A small clasp needs a spring that holds its loop open or shut. Heights count from the loop's pivot axis, depths from the face of a plastic pad; mm.

- Pocket in the pad: at its mouth 10.8 wide, from 2.4 below to 9.4 above the axis; 3.55 deep, with 2 degrees of draft on all sides.
- A steel housing covers it, 10.8 wide inside and 5.6 deep in front of the pad.
- Pivot bar: axis 3.0 in front of the pad, 1.5 thick. Its cam edge lies 1.9 from the axis, with corners at 2.04. Open, the bar stands parallel to the pad with the cam edge up; shut, it has turned 142 degrees and the cam edge points down and inward.
- Wanted: a light push when open, about 12 N when shut, 30 N at most between.
- No fastener; the pocket and bar should hold it.
- 20,000 cycles; damp cloths; 100,000 a year.

The pocket is short, so I fold the spring into a hairpin: the back leg lies on the pocket floor and the bend adds working length. Hard 301 strip, rolled to 1500 MPa, resists damp. It is sheared and formed on a multi-slide, then oiled.

The strip is 0.4 x 10 mm, which leaves 0.4 mm a side at the pocket's mouth and 0.28 mm at its floor. The bend has an inside radius of 2.5 mm, over six thicknesses. With 30 N about 9 mm from the crown of the bend, the stress is 6 x 30 x 9 / (10 x 0.4²) = 1010 MPa.

Once fitted, the front leg lies 2.25 mm in front of the pad, where the open bar rests flat on it. It runs straight for 6 mm, then turns 45 degrees inward to a short tip.

That puts the knee beside the pivot axis. On the way, the cam's corner presses the leg back by about 1.3 mm; shut, the cam lies behind the knee, still under load. The forces are estimates to be tested.

Formed with its legs parallel, the spring would only touch the open bar and give no push there. So the program draws its free shape, with the legs opened by 3 degrees, which puts the front leg 0.3 mm further out at the pivot axis; at roughly 14 N/mm, that gives about 4 N when open. The cam's 1.3 mm comes on top: 1.6 mm in all, or about 22 N, under the 30 N allowed.

The part in CadQuery (millimetres):

```python
"""Leaf spring, as formed: the back leg as it lies in the pad's pocket, the front leg not yet pressed back by the bar.

y counts up from the pivot axis, z out from the pad's face.
"""

import math

import cadquery as cq

PIVOT_OUT = 3
LOOP_T = 1.5
LEAF_T = 0.4
LEAF_W = 10
LEAF_R = 2.5
KNEE_Y, KNEE_R, KNEE_ANGLE, LEAF_TIP = 0.2, 1.6, 45, 1.2
LEAF_Y = 6.2  # centre of its bend
LEAF_BACK = 8.3
LEAF_OPEN = 3  # degrees between the free legs; the open bar presses them parallel
POCKET_DEPTH = 2 * (LEAF_R + LEAF_T) + LOOP_T / 2 - PIVOT_OUT

BEND_Z = LEAF_R + LEAF_T - POCKET_DEPTH
KNEE_Z = BEND_Z + LEAF_R - KNEE_R


def opened(y, z):
    """Point on the fitted front leg, turned outward about the centre of the bend to its free place."""
    a = math.radians(LEAF_OPEN)
    y, z = y - LEAF_Y, z - BEND_Z
    return (
        LEAF_Y + y * math.cos(a) + z * math.sin(a),
        BEND_Z - y * math.sin(a) + z * math.cos(a),
    )


def knee(r, angle, tip=0):
    """Point on the knee at radius r, angle degrees round from the front leg, then tip further along the tangent."""
    a = math.radians(angle)
    return opened(
        KNEE_Y - r * math.sin(a) - tip * math.cos(a),
        KNEE_Z + r * math.cos(a) - tip * math.sin(a),
    )


leaf = (
    cq.Workplane("YZ")
    # outer face, from the back leg to the tip
    .moveTo(LEAF_Y - LEAF_BACK, -POCKET_DEPTH)
    .lineTo(LEAF_Y, -POCKET_DEPTH)
    .threePointArc((LEAF_Y + LEAF_R + LEAF_T, BEND_Z), opened(LEAF_Y, BEND_Z + LEAF_R + LEAF_T))
    .lineTo(*knee(KNEE_R + LEAF_T, 0))
    .threePointArc(knee(KNEE_R + LEAF_T, KNEE_ANGLE / 2), knee(KNEE_R + LEAF_T, KNEE_ANGLE))
    .lineTo(*knee(KNEE_R + LEAF_T, KNEE_ANGLE, LEAF_TIP))
    # inner face, back again
    .lineTo(*knee(KNEE_R, KNEE_ANGLE, LEAF_TIP))
    .lineTo(*knee(KNEE_R, KNEE_ANGLE))
    .threePointArc(knee(KNEE_R, KNEE_ANGLE / 2), knee(KNEE_R, 0))
    .lineTo(*opened(LEAF_Y, BEND_Z + LEAF_R))
    .threePointArc((LEAF_Y + LEAF_R, BEND_Z), (LEAF_Y, BEND_Z - LEAF_R))
    .lineTo(LEAF_Y - LEAF_BACK, BEND_Z - LEAF_R)
    .close()
    .extrude(LEAF_W / 2, both=True)
)

result = leaf
```
